Background: an underwater vehicle has flooded bays at bow and stern, above and below its level frame. Buoyancy blocks fill what space the equipment leaves. One block design should serve five places, so ten are needed a year.

Each block must:
- give at least 3.8 kg of net lift in seawater, at 61 MPa and for months;
- fit a skin whose inside radius is 322 mm at the front of the tightest place;
- stay at least 75 mm from the frame's middle plane, where cables and bolt heads are;
- clear sensor leads that run up to 109 mm from the hull's axis;
- slide on two M8 studs parallel to the axis, 170 mm to either side of it and 190 mm from the middle plane;
- stack flat against a frame arch or another block.

Ordinary foam would crush at 61 MPa, so this is syntactic foam of 580 kg/m³, routed from slab.

The section follows the room. Its outer radius of 320 mm stays 2 mm off the skin at the tightest place. An inner radius of 130 mm leaves 21 mm around the leads, and a flat cut at 80 mm keeps the block off the cable space. Both faces are flat, so blocks stack on each other or on an arch without shims.

That section has 0.103 m² of area. At 95 mm thick the block holds 9.8 litres. It displaces 10.0 kg of seawater and weighs 5.7 kg, which gives 4.3 kg of lift.

Two 9 mm holes pass the studs with 0.5 mm of play all round. The section is symmetrical about its middle, so the same block turns over for use above or below the frame.

The part in build123d (millimetres):

```python
"""Bay foam."""

from functools import cache
from build123d import *

CLEAR = {3: 3.4, 4: 4.5, 5: 5.5, 6: 6.6, 8: 9, 10: 11, 16: 17, 20: 21, 24: 25}
FOAM_T = 95
FOAM_WAY = 80
BAY_FOAM = (320, 130)
BAY_STUDS = [(-170, 190), (170, 190)]
Y = Vector(0, 1, 0)
UP = (Align.CENTER, Align.CENTER, Align.MIN)
DOWN = (Align.CENTER, Align.CENTER, Align.MAX)


def at_height(points, z):
    return [Pos(x, y, z) for x, y in points]


def bore(places, *steps):
    """Holes down the -z of each place; a step is a diameter and its depth."""
    with Locations(*places):
        for diameter, depth in steps:
            Cylinder(diameter / 2, depth, align=DOWN, mode=Mode.SUBTRACT)


def drum(diameter, start, end, mode=Mode.ADD):
    """A cylinder on the z axis between two heights."""
    with Locations((0, 0, start)):
        Cylinder(diameter / 2, end - start, align=UP, mode=mode)


def bay_foam(radius, scoop):
    with BuildPart() as part:
        drum(2 * radius, 0, FOAM_T)
        drum(2 * scoop, 0, FOAM_T, Mode.SUBTRACT)
        split(bisect_by=Plane((0, FOAM_WAY, 0), z_dir=Y))
        bore(at_height(BAY_STUDS, FOAM_T), (CLEAR[8], FOAM_T))
    return part.part


@cache
def make_bay_foam():
    return bay_foam(*BAY_FOAM)


result = make_bay_foam()
```
